Needed: the middle member of a two-axis gimbal, 30 a year, that lets a 1.5 kg sensor cradle hang plumb in thick silicone oil, and that gives each axis a firm stop at ±20° without extra parts. All sizes are from the point where the axes cross: the cradle is a cylinder 50 mm across, hung on the y axis by two pivot screws with 6 mm journals in 6 × 15 × 5 mm bearings, whose outer faces lie 38 mm out, each with a 1 mm shim or spring washer behind it. On the x axis two like screws come in from fixed hangers, whose inner faces are 46 mm out; their journals end 40 mm out and their M4 threads 33 mm out, and a flat lid lies 24.9 mm above.

Both stops can come from the ring's own shape. I turn it from 6061 to 86 mm outside, which leaves 3 mm to the hangers, and 22 mm high. That height leaves 3.5 mm above and below a 15 mm bearing seat. At 20° its rim rises 42.5 × sin 20° + 11 × cos 20° = 24.9 mm and meets the lid.

The bore follows from the cradle: (25 + 10.5 × sin 20°) / cos 20° = 30.4 mm radius, so the cradle's side touches the bore's edge at 20°. Edges have 0.5 mm chamfers, which both sums include.

On the y axis the bearing seats are open outward and end in a lip with a 12 mm bore. On the x axis a 6 mm pilot, 3 mm deep, centres each journal before an M4 thread that runs through to the bore. The thread only clamps, and the pilot locates. All four seats are milled with the ring on edge.

The part in FreeCAD (millimetres):

```python
"""Gimbal ring."""

import math

import FreeCAD as App
import Part
from FreeCAD import Vector

GIMBAL_RANGE = 20
CRADLE_D = 50
RING_R, RING_H, EDGE = 43, 22, 0.5
RING_BORE_R = (CRADLE_D / 2 + (RING_H / 2 - EDGE) * math.sin(math.radians(GIMBAL_RANGE))) / math.cos(math.radians(GIMBAL_RANGE))  # stops the cradle
BEARING_D, BEARING_BORE, BEARING_W, BEARING_RELIEF = 15, 6, 5, 12  # 696
PIVOT_JOURNAL = 16
PILOT = 3
SHIM_T = 1
SEAT_DEPTH = BEARING_W + SHIM_T
INNER_HEAD = CRADLE_D / 2 - PILOT + PIVOT_JOURNAL
OUTER_HEAD = RING_R - PILOT + PIVOT_JOURNAL
PITCH = {3: 0.5, 4: 0.7, 5: 0.8, 6: 1, 8: 1.25, 10: 1.5, 12: 1.75}
SIDES = (1, -1)


def bores(places, d, depth):
    """Flat-bottomed holes, each sunk from its point against its way."""
    return [Part.makeCylinder(d / 2, depth + 1, point - way * depth, way) for point, way in places]


def tap_drill(d):
    return {8: 6.8, 12: 10.2}.get(d, round(d - PITCH[d], 1))


def tapped(places, d, depth):
    """Blind threads, with the tap drill's hole about one and a half pitches deeper."""
    return bores(places, d, depth) + bores(places, tap_drill(d), depth + 3 * PITCH[d] - 0.3 * tap_drill(d))


INNER_PIVOTS = [(Vector(0, s * INNER_HEAD, 0), Vector(0, s, 0)) for s in SIDES]
OUTER_PIVOTS = [(Vector(s * OUTER_HEAD, 0, 0), Vector(s, 0, 0)) for s in SIDES]


def pivot_seats(pivots, depth):
    """The pilot and the M4 thread that a pivot screw goes into."""
    return bores(pivots, BEARING_BORE, PIVOT_JOURNAL) + tapped(pivots, 4, PIVOT_JOURNAL + depth)


def bearing_seats(pivots, rim):
    """A seat for a 696 bearing and its shim or wave washer, open toward the pivot screw's head and rim deep beyond it."""
    return bores([(point + way * rim, way) for point, way in pivots], BEARING_D, rim + SEAT_DEPTH) + bores(pivots, BEARING_RELIEF, 11)


base = Vector(0, 0, -RING_H / 2)
ring = Part.makeCylinder(RING_R, RING_H, base).cut(Part.makeCylinder(RING_BORE_R, RING_H, base))
ring = ring.makeChamfer(EDGE, [e for e in ring.Edges if isinstance(e.Curve, Part.Circle)])
for seat in bearing_seats(INNER_PIVOTS, RING_R - INNER_HEAD):
    ring = ring.cut(seat)
for seat in pivot_seats(OUTER_PIVOTS, RING_R - RING_BORE_R):
    ring = ring.cut(seat)

result = ring.removeSplitter()
Part.show(result)
```
